- Shows three status lamps, which sit behind a clamp's connector flange, at a window further down.
- Datum: the flange's outer face and the line of the lamps.
- Lamps: side by side at 3.1 mm pitch, 4.8 mm behind the face, shining outward.
- Window: 9 × 12 mm in a steel guard 19.5 mm in front of the face, its centre 11.7 mm below the lamp line.
- Pocket in the flange: 7.9 wide, 1.5 deep, from 0.85 mm above the lamp line to 12.55 below it. A 1.7 mm square hole leads from it to each lamp. One side has a notch 0.7 deep and 2.4 wide, 5.9 mm below the lamp line.
- The three lights must stay distinct.
- Indoors, no load, some vibration. 6,000 a year.

The light has to turn down behind the guard and then out again, so each lamp gets its own clear bar, 1.5 mm square, with a 45° face at each bend. Polycarbonate reflects light fully beyond about 39° against air, so the faces need no coating. They do need air behind them: adhesive on a 45° face would let the light out.

Each bar starts 1.3 mm from its lamp, passes through the flange and runs down the pocket. It shines out 11.7 mm below, opposite the window's centre. Gaps of 1.6 mm between the bars keep the lights apart.

Three loose bars would be slow to fit, so one cross bar joins them, 5.9 mm below the lamp line. Some light leaks across there, which is the price of a single piece. Injection moulding forms bars and mirrors together. The gate is at the end of the cross bar, away from the optical faces, and its stub lies in the pocket's notch.

The part in CadQuery (millimetres):

```python
"""Light pipe. One bar for each lamp: two faces at 45 degrees carry the light across to the guard's window.

Y points out of the flange, whose outer face is at y = 88.5, and Z points up. The line of the lamps is at z = 0.2, its middle at x = -111.
"""

import cadquery as cq

FOOT_REAR = 84.5
FLANGE_T = 4
SENSOR_X = -111  # the line of the connector, the lamps and the guard's window
LED_X = [SENSOR_X + 3.1 * k for k in (-1, 0, 1)]
PIPE_T, PIPE_Y, PIPE_Z = 1.5, 85, 0.2  # the light pipe, from the lamps to behind the guard's window
PIPE_BAR_Z = -5.7
GUARD_WINDOW_AT = (SENSOR_X, -11.5)
FLANGE_Y = FOOT_REAR + FLANGE_T


t, back, end = PIPE_T, FLANGE_Y - PIPE_T, GUARD_WINDOW_AT[1]
section = [
    (PIPE_Y, PIPE_Z + t / 2),
    (back, PIPE_Z + t / 2),
    (FLANGE_Y, PIPE_Z - t / 2),
    (FLANGE_Y, end - t / 2),
    (FLANGE_Y - 0.3, end - t / 2),
    (back, end + t / 2 - 0.3),
    (back, PIPE_Z - t / 2),
    (PIPE_Y, PIPE_Z - t / 2),
]
pipe = (
    cq.Workplane("XZ", origin=(SENSOR_X, FLANGE_Y, PIPE_BAR_Z))
    .rect(LED_X[-1] - LED_X[0] + t, t)
    .extrude(t)
)
for x in LED_X:
    pipe = pipe.union(
        cq.Workplane("YZ", origin=(x, 0, 0)).polyline(section).close().extrude(t / 2, both=True)
    )

result = pipe
```
